Under coolant and chips, this part carries the free end of a swinging cradle. Measure from the swing axis and the cradle-side face. A ball bearing, 250 mm outside, lies from 20 to 44 mm deep; a pressed 258 mm seal ring fills the first 20. A 200 mm trunnion passes through. Below stands a block, 55 × 292 mm, its top 155 under the axis, with M10 screws at ±135, 15 and 40 deep, and 10 mm dowels at ±100, 27.5 deep. On the far side, 55 deep, sit two 16 mm stop pins, 136 mm to front and rear and 1 below the axis; two switches, each on M3 screws 9 apart, at 136 radius and 8.8° below horizontal; and a hood on five M6 studs, at 132 radius, 60°, 110° and 160° up from the rear, and at ±100, 145 below. The bearing brings 4.3 kN from the cut, a pin 6.3 kN. Yearly: 300.

A ring with a foot in one piece is stiff and easy to cast, so this is grey iron, sand cast, machined and painted. The bores step down from the cradle side, 258, 250 and 238 mm, so one setting cuts them all in line. The last step leaves a 6 mm shoulder behind the bearing.

The outside radius of 150 mm leaves 25 mm of iron round the bearing and 6 mm outside the stop pins, whose reamed seats are 23 mm deep. These seats run 12 mm past the bearing's shoulder, and there only 3 mm of iron parts each pin from the bearing's seat. On the first casting that seat is gauged with the pins pressed in. The foot is 20 mm thick and meets the ring in 18 mm radii. The ring overhangs the foot screws, so their 11 mm slots are open at the ends: a screw is lifted part way and slid out sideways. The dowel holes are reamed 17 mm deep from below. Tapped holes in the far face take the hood and the switches.

The part in FreeCAD (millimetres):

```python
"""Ring support.

Z runs along the swing axis, away from the cradle; X points to the rear and Y up.
The cradle-side face ("back" below) lies at z = 154, the far face ("front") at z = 209.
"""

import FreeCAD as App
import Part
from FreeCAD import Vector
from math import asin, cos, degrees, radians, sin, sqrt

CENTRE_HEIGHT = 200
TILT_RANGE = (-30, 120)
TRIP, OVERRUN = 2, 7  # degrees beyond each end of the range, to the limit switch and to the hard stop
SLIP = 0.03
BEVEL = 1.5
PITCH = {3: 0.5, 6: 1}
CLEARANCE = {6: 6.6, 10: 11}
BASE_RIGHT = 209
BASE_T = 30
H_BOTTOM = BASE_T - CENTRE_HEIGHT
SUPPORT_R, SUPPORT_FROM, FOOT_HALF, FOOT_T, RISER_T, NECK_R, FOOT_BOLT_X = 150, 154, 146, 20, 15, 18, 135
SEAL_RING_D = 258
SUPPORT_BEARING_D, SUPPORT_BEARING_AT, SUPPORT_BEARING_W, SUPPORT_LIP_D = 250, 174, 24, 238  # 61840
LUG_W = 20
LUG_ANGLE = -135
STOP_R = 136
STOP_PIN_D = 16
STOP_PIN_IN = 22
FOOT_LOW = H_BOTTOM + RISER_T


def polar(r, angle):
    return r * cos(radians(angle)), r * sin(radians(angle))


def drilled(part, points, d, depth):
    """Plain holes, drilled from the front."""
    return part.cut([
        Part.makeCylinder(d / 2, depth, front + Vector(x, y, 0), Vector(0, 0, -1))
        for x, y in points
    ])


def tapped(part, points, d, depth):
    """Tapped holes; the tap drill goes three pitches deeper than the thread."""
    pitch = PITCH[d]
    part = drilled(part, points, d, depth)
    return drilled(part, points, d - pitch, depth + 3 * pitch)


FOOT_MIDDLE = (SUPPORT_FROM + BASE_RIGHT) / 2
FOOT_DOWELS = [(-100, 0), (100, 0)]
SPACERS = [*(polar(132, a) for a in (60, 110, 160)), *((x, FOOT_LOW + FOOT_T / 2) for x in (-100, 100))]
STOP_LEAD, SWITCH_LEAD = degrees(asin((LUG_W + STOP_PIN_D) / 2 / STOP_R)), degrees(asin(LUG_W / 2 / STOP_R))
STOP_PINS = [polar(STOP_R, LUG_ANGLE + end + side * (OVERRUN + STOP_LEAD)) for end, side in zip(TILT_RANGE, (-1, 1))]
SWITCH_ANGLES = [LUG_ANGLE + end + side * (TRIP + SWITCH_LEAD) for end, side in zip(TILT_RANGE, (-1, 1))]
SWITCH_SCREWS = [
    (STOP_R * cos(radians(a)) - y * sin(radians(a)), STOP_R * sin(radians(a)) + y * cos(radians(a)))
    for a in SWITCH_ANGLES
    for y in (-4.5, 4.5)
]
SUPPORT_BORES = [
    (SEAL_RING_D, SUPPORT_BEARING_AT),
    (SUPPORT_BEARING_D + SLIP, SUPPORT_BEARING_AT + SUPPORT_BEARING_W),
    (SUPPORT_LIP_D, BASE_RIGHT),
]
TOOLING_HOLES = [(-60, -140), (60, -140), polar(138, 30)]

back = Vector(0, 0, SUPPORT_FROM)
front = Vector(0, 0, BASE_RIGHT)
underside = Vector(0, FOOT_LOW, FOOT_MIDDLE)

# Ring and foot, joined by a neck radius on each side
foot_top = FOOT_LOW + FOOT_T
neck_y = foot_top + NECK_R
neck_x = sqrt((SUPPORT_R + NECK_R) ** 2 - neck_y**2)
touch = SUPPORT_R / (SUPPORT_R + NECK_R)
foot = Part.makePolygon([
    back + Vector(x, y, 0)
    for x, y in (
        (-neck_x, foot_top),
        (-FOOT_HALF, foot_top),
        (-FOOT_HALF, FOOT_LOW),
        (FOOT_HALF, FOOT_LOW),
        (FOOT_HALF, foot_top),
        (neck_x, foot_top),
    )
])
right_neck = Part.Arc(
    back + Vector(neck_x, foot_top, 0),
    back + Vector(neck_x - NECK_R, neck_y, 0),
    back + Vector(touch * neck_x, touch * neck_y, 0),
)
ring = Part.Arc(
    back + Vector(touch * neck_x, touch * neck_y, 0),
    back + Vector(0, SUPPORT_R, 0),
    back + Vector(-touch * neck_x, touch * neck_y, 0),
)
left_neck = Part.Arc(
    back + Vector(-touch * neck_x, touch * neck_y, 0),
    back + Vector(-neck_x + NECK_R, neck_y, 0),
    back + Vector(-neck_x, foot_top, 0),
)
outline = Part.Wire([*foot.Edges, right_neck.toShape(), ring.toShape(), left_neck.toShape()])
part = Part.Face(outline).extrude(front - back)
back_edges = [e for e in part.Edges if abs(e.CenterOfMass.z - SUPPORT_FROM) < 1e-4]
part = part.makeChamfer(BEVEL, back_edges)

for d, floor in SUPPORT_BORES:
    part = part.cut(Part.makeCylinder(d / 2, floor - SUPPORT_FROM, back))

# Foot slots, open at the ends of the foot
slot_r = CLEARANCE[10] / 2
for side in (-1, 1):
    for z in (-12.5, 12.5):
        centre = underside + Vector(side * FOOT_BOLT_X, 0, z)
        reach = side * (FOOT_HALF - FOOT_BOLT_X + CLEARANCE[10])
        slot_end = Part.Arc(
            centre + Vector(0, 0, slot_r),
            centre + Vector(-side * slot_r, 0, 0),
            centre + Vector(0, 0, -slot_r),
        )
        slot_sides = Part.makePolygon([
            centre + Vector(0, 0, -slot_r),
            centre + Vector(reach, 0, -slot_r),
            centre + Vector(reach, 0, slot_r),
            centre + Vector(0, 0, slot_r),
        ])
        slot = Part.Face(Part.Wire([slot_end.toShape(), *slot_sides.Edges]))
        part = part.cut(slot.extrude(Vector(0, FOOT_T, 0)))

# Spacers
part = tapped(part, SPACERS, 6, 11)
# Stop pins
part = drilled(part, STOP_PINS, STOP_PIN_D, STOP_PIN_IN + 1)
# Switch screws
part = tapped(part, SWITCH_SCREWS, 3, 10)
# Dowels
for x, z in FOOT_DOWELS:
    part = part.cut(Part.makeCylinder(10 / 2, 17, underside + Vector(x, 0, z), Vector(0, 1, 0)))
# Tooling holes
part = drilled(part, TOOLING_HOLES, CLEARANCE[6], BASE_RIGHT - SUPPORT_FROM)

result = part
Part.show(result)
```
